A tubeless 13 x 5.00-6 tyre is held by a wheel that parts at its mid-plane. This is the outboard half, 160 a year, with no money for dies. Distances run outward from the mid-plane. The tyre wants a 152.4 mm bead seat and a flange face at 38. The half lies flat against its partner, joined by three M8 bolts on a 102 mm circle at 60, 180 and 300 degrees. It fits a 38 mm hub nose and four M8 studs on a 64 mm circle, from 45 degrees. A ring of 131 mm bore, 15 mm wide, straddles the joint to back an O-ring. A snap-in valve at 0 degrees needs an 11.3 mm hole in a flat strip 18 mm wide. Air at 1.4 bar parts the halves with about 4.3 kN; seating the bead may take 2 bar.

Dies being out, I spin the half from 2.5 mm 6061 sheet over a mandrel. It is spun soft, as T6 would crack in the 4 mm bends, then solution treated and aged.

From a flat disc the wall turns up to 131 mm outside, the ring's bore. A 30 degree cone then rises to the bead seat, and with the partner's cone it keeps the ring in place. Between its bends the cone is straight for 18.6 mm, just enough for the valve's 18 mm base to seal on. The flange runs out to 183 mm across, and a lip turned outward to 48 mm stiffens its edge.

Each joint bolt takes about 1.4 kN. I estimate 165 MPa in the disc at 1.4 bar, hence 236 at 2 bar, against a yield of 276. That margin is thin, so 2 bar is the ceiling for seating.

Joint bolts and studs both carry M8 nuts on this half's outboard face, and whoever undoes all seven on a full tyre frees the halves under 4.3 kN. So each outboard half gets a 40 x 15 mm polyester label, stuck on the disc's outboard face after drilling, between hub and valve: "Let the air out before undoing the three outer nuts". Its long side lies across the radius and its middle 39 mm from the axis, which keeps it clear of the nuts.

Bolt and stud holes are 8.5, the centre 38.3. Drilling follows ageing, so that heat doesn't move the holes.

The part in build123d (millimetres):

```python
"""Outer rim."""

import math
from build123d import *

RIM_T, RIM_BEND, RIM_BORE = 2.5, 4, 38.3
SEAT_R, FLANGE_R, BEAD_W, RIM_W = 76.2, 91.5, 76, 96  # 6 inch bead seat
WELL_R, WELL_H, SEAT_H = 63, 6, 24.5
RIM_BOLT_R, STUD_R, STUDS, RIM_HOLE = 51, 32, 4, 8.5
VALVE_HOLE = 11.3
BELOW = (Align.CENTER, Align.CENTER, Align.MAX)
CUT = Mode.SUBTRACT


def sunk(places, depth):
    return [p * Pos(0, 0, -depth) for p in places]


def circle_of(radius, count, start, z):
    return [Rot(0, 0, start + k * 360 / count) * Pos(radius, 0, z) for k in range(count)]


RIM_BOLTS, STUD_HOLES = circle_of(RIM_BOLT_R, 3, 60, RIM_T), circle_of(STUD_R, STUDS, 45, RIM_T)
VALVE_LEAN = math.degrees(math.atan2(SEAT_R - RIM_T - WELL_R, SEAT_H - WELL_H))
VALVE = Pos((WELL_R + SEAT_R - RIM_T) / 2, 0, RIM_T + (WELL_H + SEAT_H) / 2) * Rot(0, VALVE_LEAN - 90, 0)


def bosses(places, d, depth, mode=Mode.ADD):
    with Locations(*places):
        Cylinder(d / 2, depth, align=BELOW, mode=mode)


def holes(places, d, depth):
    bosses(places, d, depth, CUT)


def folded(plane, points, thickness, radius):
    """The section of bent sheet, along the middle of its thickness."""
    with BuildSketch(plane) as strip:
        with BuildLine():
            FilletPolyline(*points, radius=radius + thickness / 2)
        trace(line_width=thickness)
    return strip.sketch


def rim_section():
    """Disc, well, bead seat, flange and lip, along the middle of the sheet."""
    half, kink = RIM_T / 2, RIM_T / 2 * math.tan(math.radians(VALVE_LEAN / 2))
    return [(RIM_BORE / 2, half), (WELL_R + half, half), (WELL_R + half, RIM_T + WELL_H - kink), (SEAT_R - half, RIM_T + SEAT_H - kink),
            (SEAT_R - half, BEAD_W / 2 + half), (FLANGE_R - half, BEAD_W / 2 + half), (FLANGE_R - half, RIM_W / 2)]


def make_inner_rim():
    with BuildPart() as rim:
        revolve(folded(Plane.XZ, rim_section(), RIM_T, RIM_BEND), Axis.Z)
        holes(RIM_BOLTS + STUD_HOLES, RIM_HOLE, RIM_T)
    return rim.part


with BuildPart() as rim:
    add(make_inner_rim())
    holes(sunk([VALVE], -1), VALVE_HOLE, RIM_T + 2)

# A 40 x 15 label goes on the disc's outboard face, its middle at (39, 0) and its long side along y: "Let the air out before undoing the three outer nuts"
result = rim.part
```
